- Keeps rain out along one edge of a removable battery hatch, to IP54. The hatch has two such edges, so 400 a year are needed.
- Datum: the deck's upper face, midway across.
- The seal sits on an upright wall that faces the hatch. The hatch's edge stops 1 mm short of this wall. The wall's sloping edges lie 0.6 mm inside the line of the hatch's inner face.
- The hatch is 2 mm sheet. Its inner face slopes from ±203.8 at deck height to ±164.7 at 48 mm up, and is flat across the top.
- A soft tape, 5 wide and 3 high, runs along the deck's edge, and the seal must close against it.
- The hatch is pressed down by hand knobs and is opened for every battery change.

Rain gets in where strips meet, and here they would meet at the hatch's two upper corners. So I cut the seal as one arch from foam sheet on a steel-rule die. It is 409 mm across its feet and about 48 high.

The sheet is 6 mm thick and is glued flat to the upright wall, so the hatch's edge lies over 5 of those 6 mm. The band is 6.5 mm wide. On the slopes its outer 2.4 mm stand past the wall's edge, and the other 4.1 mm carry the glue. Its free outline stands 1.8 mm past the hatch's inner face all round, so closing squeezes it by at most 1.8 / 6.5 = 28 %. Nothing backs the band's inner edge, so away from the wall the foam partly gives way inward instead. The 1.8 mm takes up the scatter of bent sheet and stays light enough for hand knobs.

The feet end 2 mm above the deck. They press 1 mm into the 3 mm tape and so close the lower corners too. The arch's upper outer corners are rounded by 4 mm to follow the hatch's bend.

The part in OpenSCAD (millimetres):

```openscad
// Hatch seal. An arch of foam on the upright wall, under the hatch's edge.
// The deck's upper face is at z = 390 and the wall's face at y = 110; the foam stands out toward -y.

$fn = 96;

THIN = 2;
FOAM_BITE = 1.8;  // of a foam strip into the sheet that closes on it
DECK_Z = 390;
COVER_X = 208;
COVER_Z = 388;
COVER_TOP = 480;
SIDE_RUN = 75;
STEP_Y = 110;
COVER_H = COVER_TOP - COVER_Z;
HATCH_TOP = 440;
FOAM_W = 6.5;
FOAM_T = 6;
SEAL_Z = DECK_Z + 2;
CORNER_R = 4;
eps = 0.01;

// Half the hatch's width at a height, at a depth under its outer face.
function side_x(z, depth = 0) =
    COVER_X - (z - COVER_Z) * SIDE_RUN / COVER_H - depth * norm([SIDE_RUN, COVER_H]) / COVER_H;

// The hatch's outline at a depth under its outer face, from a height up; r rounds the upper corners.
module hatch_outline(low, depth, r = 0) {
    top = HATCH_TOP - depth;
    x_low = side_x(low, depth);
    x_top = side_x(top, depth);

    if (r > 0)
        hull() {
            polygon([[-x_low, low], [x_low, low], [0, top]]);
            for (side = [-1, 1])
                translate([side * side_x(top - r, depth + r), top - r])
                    circle(r);
        }
    else
        polygon([[-x_low, low], [x_low, low], [x_top, top], [-x_top, top]]);
}

module seal() {
    outer = THIN - FOAM_BITE;
    inner = outer + FOAM_W;

    translate([0, STEP_Y, 0])
        rotate([90, 0, 0])
            linear_extrude(FOAM_T)
                difference() {
                    hatch_outline(SEAL_Z, outer, CORNER_R);
                    hatch_outline(SEAL_Z - eps, inner);
                }
}

seal();
```
